Each number wheel of a stamp has a ten-lobed star, 12.2 mm in radius at the lobes and 10.2 at the hollows, in a slot 1.4 mm wide, and needs a lever that drops into a hollow at −72 degrees and lines the wheel up. From the wheel's axis, the lever rocks on a 2.46 mm rod at x −8, y −15; a coil spring, 1.9 mm inside, pushes it along +x with 2.7 N at y −20, between a seat at x −14.3 and the lever 4.5 mm away. A 2.46 mm bar circles the axis at 18.74 mm radius, from −46 degrees at home to −96, and on its way back takes the wheel on by one step in the last 36 degrees before home. It must keep the lever from passing a lobe at home and beyond 36 degrees from it, and in between must let the lever ride over the lobe, which passes at about 18 degrees. Six go in each stamp, 3,000 a year.

It is laser cut from 1 mm tempered spring steel, which needs no hardening afterwards and leaves 0.4 mm of play in the slot. Bore, nose and back are finished in one set-up, since their relation decides the timing.

The nose has a 1.2 mm radius and is centred 11.4 mm from the wheel's axis. It must lift 12.2 − 10.2 = 2 mm to pass a lobe. The spring acts 5 mm from the rod and the nose 12.2 mm, so the nose presses with 2.7 × 5 / 12.2 = 1.1 N.

The back does the barring. Its arc of 17.39 mm radius runs 0.12 mm inside the bar, and the far tip blocks in the same way at home. Between them the back is cut in to about 15 mm, which leaves 2.5 mm between back and bar in mid-step. The bar acts 13.8 mm from the rod there, so the nose can lift 2.5 × 12.2 / 13.8 = 2.2 mm, 0.2 mm more than it needs. A peg 1.4 mm wide on the tail holds the spring, and the eye is 5.5 mm across.

CAD program (OpenSCAD, mm):

```openscad
// Detent.

$fn = 96;

GAP = 0.2; // between machined faces that pass each other
FIGURES = 10;
STEP = 360 / FIGURES;
BACK_TOP = -16.5;
BACK_W = 7;
BACK_Y = BACK_TOP - BACK_W / 2;
ROD_D = 2.5;
PAWL_PIN = [13, -13.5];
DETENT_ROD = [-8, -15];
DETENT_T = 1;
DETENT_EYE = 5.5;
NOSE_R = 1.2;
NOSE_AT = 11.4;
NOSE_ANGLE = -2 * STEP;
TAIL_X = -9.8;
TAIL_PEG_L = 1.5;
TAIL_PEG_W = 1.4;
DETENT_FACE = [
    [-5.5, -16.5], [-8.6, -21.5], [TAIL_X, -21.5], [TAIL_X, -13], [-7, -12.3],
    [1, -12.7], [2.5, -10.4], [4.1, -9.9], [6.4, -11], [10, -8.3]
];
// the bar, which stands at PAWL_PIN when home, blocks it, save half way through a step
DETENT_BACK = [[12.7, -10], [12.7, -12], [9, -12], [5.8, -13.9], [1.8, -17.3]];
BAR_R = norm(PAWL_PIN) - ROD_D / 2 - GAP / 2;
ARC_STEPS = 24;

function polar(r, angle) = r * [cos(angle), sin(angle)];

function angle_of(p) = atan2(p.y, p.x);

// points between a and b, on a circle about the origin
function arc_between(a, b, r) = [
    for (i = [1 : ARC_STEPS - 1])
        polar(r, angle_of(a) + (angle_of(b) - angle_of(a)) * i / ARC_STEPS)
];

module detent() {
    polygon(concat(
        DETENT_FACE,
        DETENT_BACK,
        arc_between(DETENT_BACK[len(DETENT_BACK) - 1], DETENT_FACE[0], BAR_R)
    ));
}

module nose() {
    translate(polar(NOSE_AT, NOSE_ANGLE))
        circle(r = NOSE_R);
}

module tail_peg() {
    translate([TAIL_X, BACK_Y])
        square([2 * TAIL_PEG_L, TAIL_PEG_W], center = true);
}

module eye() {
    translate(DETENT_ROD)
        circle(d = DETENT_EYE);
}

module rod_hole() {
    translate(DETENT_ROD)
        circle(d = ROD_D);
}

linear_extrude(height = DETENT_T, center = true)
    difference() {
        union() {
            detent();
            nose();
            tail_peg();
            eye();
        }
        rod_hole();
    }
```
